The lower half of a quadcopter's electronics case sits on a 2 mm plywood ring and, through it, holds a battery frame underneath. Datum: the ring's top face, at its centre. The ring has hexagonal holes 3.9 mm across flats at x ±17 and slots 2.3 by 9 mm at y ±15.25. The frame's lower rim is at -9, with its outer faces at y ±14.9, and it has 4.2 mm holes below the hexagons. It must come off by hand.

A 0.8 mm octagonal board, 45.6 mm across flats, lies with its underside at 1.3. Four 1.4 mm countersunk screws pass up through it on a 20 mm square. Its battery socket, 6.4 by 3.2 mm, hangs through at y 20.2 and is pushed up with 15 N. The lid is an octagon 48.4 mm across flats and meets this part at 3.5. Motor plugs, 5.5 mm wide, enter the diagonal faces from 2.1 up, through openings 7.5 mm wide at the seam. 3,000 a year; moulds open straight.

Snapping the frame on by hand calls for springy hooks, so I mould the tray and its hooks in one piece of ABS. Each hook is 8 mm wide and 1 thick, and catches squarely at -9.2, which leaves 0.2 mm for a thick sheet. Snapping past the rim bends it by 0.6 mm, a strain of 1.5 x 1 x 0.6/9.2² = 1.1%, which ABS takes. A window in the floor over each barb lets the mould form it in a straight pull.

Pushing the socket tips the case about its far edge and puts about 17 N on the nearer hook. I estimate that it holds 25, to be tested.

Two hollow 4 mm pegs press into the hexagons and run on 1.2 mm to place the frame as well. Inside, the board rests on pads round the countersunk screw holes and on two bars at x ±17.5. The walls are 1.1 mm thick and the floor 1. The lower half of each plug opening is cut in the rim.

The part in CadQuery (millimetres):

```python
"""Module base."""

import math
import cadquery as cq

PLY = 2  # the ring's sheet, which the pegs pass through
LEAD_IN = 0.3
DIAGONALS = (45, 135, 225, 315)
CELL = (43.6, 26.4, 9.6)
CRADLE_WALL = 1.2
CRADLE_PLAY = 0.5
CRADLE_RIM = -9
BATTERY_SOCKET_Y = 20.2
BATTERY_SOCKET = (6.4, 3.2, 6.5)  # BT2.0 type
MODULE_AF = 48.4
SEAM_Z = 3.5
WALL, SKIN = 1.1, 1
EDGE, ROOT_R = 0.5, 0.25
DRAFT = 1
PORT_WIDE, PORT_HIGH, PORT_BULGE = 5.7, 3.5, 0.9  # the round ends let tweezers in beside the plug
BOARD_Z = 1.3
BOARD_T = 0.8
BOARD_TOP = BOARD_Z + BOARD_T
SCREW_PITCH = 20
SCREW_HEAD = 2.6
SCREW_CLEAR = 1.7
SCREW_SINK = 0.2
BOSS_D = 3.2
HOOK_T, HOOK_WIDE, HOOK_BARB, HOOK_HEAD = 1, 8, 0.7, 2
HOOK_LEAN, HOOK_WINDOW = 0.1, 2  # its draft; the window in the floor over each barb
HOOK_PLAY = 0.2  # for a thick sheet; the battery's foam pad and straps take it up, pressing the frame down on the hooks with about 7 N
PILOT_X = 17
PILOT_D = 4
SUPPORT_X, SUPPORT = 17.5, (1, 8)  # bars that the board rests on
CRADLE_IN = CELL[1] / 2 + CRADLE_PLAY
HOOK_Y, HOOK_CATCH = CRADLE_IN + CRADLE_WALL + 2 * HOOK_LEAN, CRADLE_RIM - HOOK_PLAY


def tan(degrees):
    return math.tan(math.radians(degrees))


def polar(radius, degrees):
    return radius * math.cos(math.radians(degrees)), radius * math.sin(math.radians(degrees))


def tapered(top, bottom, wide_at_top, wide_at_bottom):
    """A trapezium about the upright axis."""
    return [(-wide_at_bottom / 2, bottom), (wide_at_bottom / 2, bottom), (wide_at_top / 2, top), (-wide_at_top / 2, top)]


def octagon(across):
    return [polar(across / 2 / math.cos(math.pi / 8), 22.5 + 45 * k) for k in range(8)]


def ports():
    """The four openings for the motor plugs, open upwards from the seam."""
    half = PORT_WIDE / 2
    port = (
        cq.Workplane("YZ", origin=(MODULE_AF / 2 - WALL / 2, 0, 0))
        .moveTo(0, BOARD_TOP + PORT_HIGH)
        .lineTo(half + PORT_BULGE, BOARD_TOP + PORT_HIGH)
        .lineTo(half + PORT_BULGE, SEAM_Z)
        .tangentArcPoint((half, BOARD_TOP), relative=False)
        .lineTo(0, BOARD_TOP)
        .mirrorY()
        .extrude(WALL, both=True)
    )
    openings = cq.Workplane("XY")
    for angle in DIAGONALS:
        openings = openings.add(port.rotate((0, 0, 0), (0, 0, 1), angle))
    return openings.combine()


def hook_face():
    """A hook of the base, seen from the front."""
    end = HOOK_CATCH - HOOK_HEAD
    return tapered(0, end, HOOK_WIDE, HOOK_WIDE + 2 * end * tan(DRAFT))


catch_y, hook_end = HOOK_Y - HOOK_LEAN, HOOK_CATCH - HOOK_HEAD
barb_y = catch_y - HOOK_BARB

# The hooks pass through the ring and catch squarely under the cradle's rim
hooks = (
    cq.Workplane("YZ")
    .polyline([
        (HOOK_Y, 0), (catch_y, HOOK_CATCH), (barb_y, HOOK_CATCH), (barb_y, HOOK_CATCH - 0.3), (catch_y, hook_end),
        (HOOK_Y + HOOK_T - 2 * HOOK_LEAN, hook_end), (HOOK_Y + HOOK_T, 0),
    ])
    .close()
    .extrude(HOOK_WIDE, both=True)
    .mirror("XZ", union=True)
    .intersect(cq.Workplane("XZ").polyline(hook_face()).close().extrude(MODULE_AF / 2, both=True))
)

# Tray, drawn from the seam downwards
cavity = (
    cq.Workplane("YX", origin=(0, 0, SEAM_Z))
    .polyline(octagon(MODULE_AF - 2 * WALL))
    .close()
    .extrude(SEAM_Z - SKIN, taper=DRAFT)
    .faces("<Z")
    .edges()
    .fillet(ROOT_R)
)
base = (
    cq.Workplane("YX", origin=(0, 0, SEAM_Z))
    .polyline(octagon(MODULE_AF))
    .close()
    .extrude(SEAM_Z, taper=DRAFT)
    .faces("<Z")
    .edges()
    .fillet(EDGE)
    .cut(cavity)
    .cut(ports())
)

# Seats for the board
bosses = (
    cq.Workplane("XY", origin=(0, 0, SKIN))
    .rarray(SCREW_PITCH, SCREW_PITCH, 2, 2)
    .circle(BOSS_D / 2 + 0.6)
    .extrude(BOARD_Z - SKIN)
)
supports = (
    cq.Workplane("XY", origin=(0, 0, SKIN))
    .pushPoints([(-SUPPORT_X, 0), (SUPPORT_X, 0)])
    .rect(*SUPPORT)
    .extrude(BOARD_Z - SKIN)
)
base = (
    base.union(bosses)
    .union(supports)
    .copyWorkplane(cq.Workplane("YX"))
    .rarray(SCREW_PITCH, SCREW_PITCH, 2, 2)
    .cskHole(SCREW_CLEAR, SCREW_HEAD + 2 * SCREW_SINK, 90)
)

# Opening for the battery socket, and a window over each hook's barb
socket = (
    cq.Workplane("XY")
    .center(0, BATTERY_SOCKET_Y)
    .rect(BATTERY_SOCKET[0] + 0.4, BATTERY_SOCKET[1] + 0.4)
    .extrude(SKIN)
    .edges("|Z")
    .fillet(0.3)
)
window_y = HOOK_Y - HOOK_WINDOW / 2
windows = (
    cq.Workplane("XY")
    .pushPoints([(0, -window_y), (0, window_y)])
    .rect(HOOK_WIDE, HOOK_WINDOW)
    .extrude(SKIN)
)
base = base.cut(socket).cut(windows).union(hooks)

# Pilots
pilots = (
    cq.Workplane("XY")
    .pushPoints([(-PILOT_X, 0), (PILOT_X, 0)])
    .circle(PILOT_D / 2)
    .extrude(-PLY - CRADLE_WALL)
    .faces("<Z")
    .edges()
    .chamfer(LEAD_IN)
)
bores = (
    cq.Workplane("XY")
    .pushPoints([(-PILOT_X, 0), (PILOT_X, 0)])
    .circle(PILOT_D / 2 - SKIN)
    .extrude(-PLY - CRADLE_WALL)
)

result = base.union(pilots.cut(bores))
```
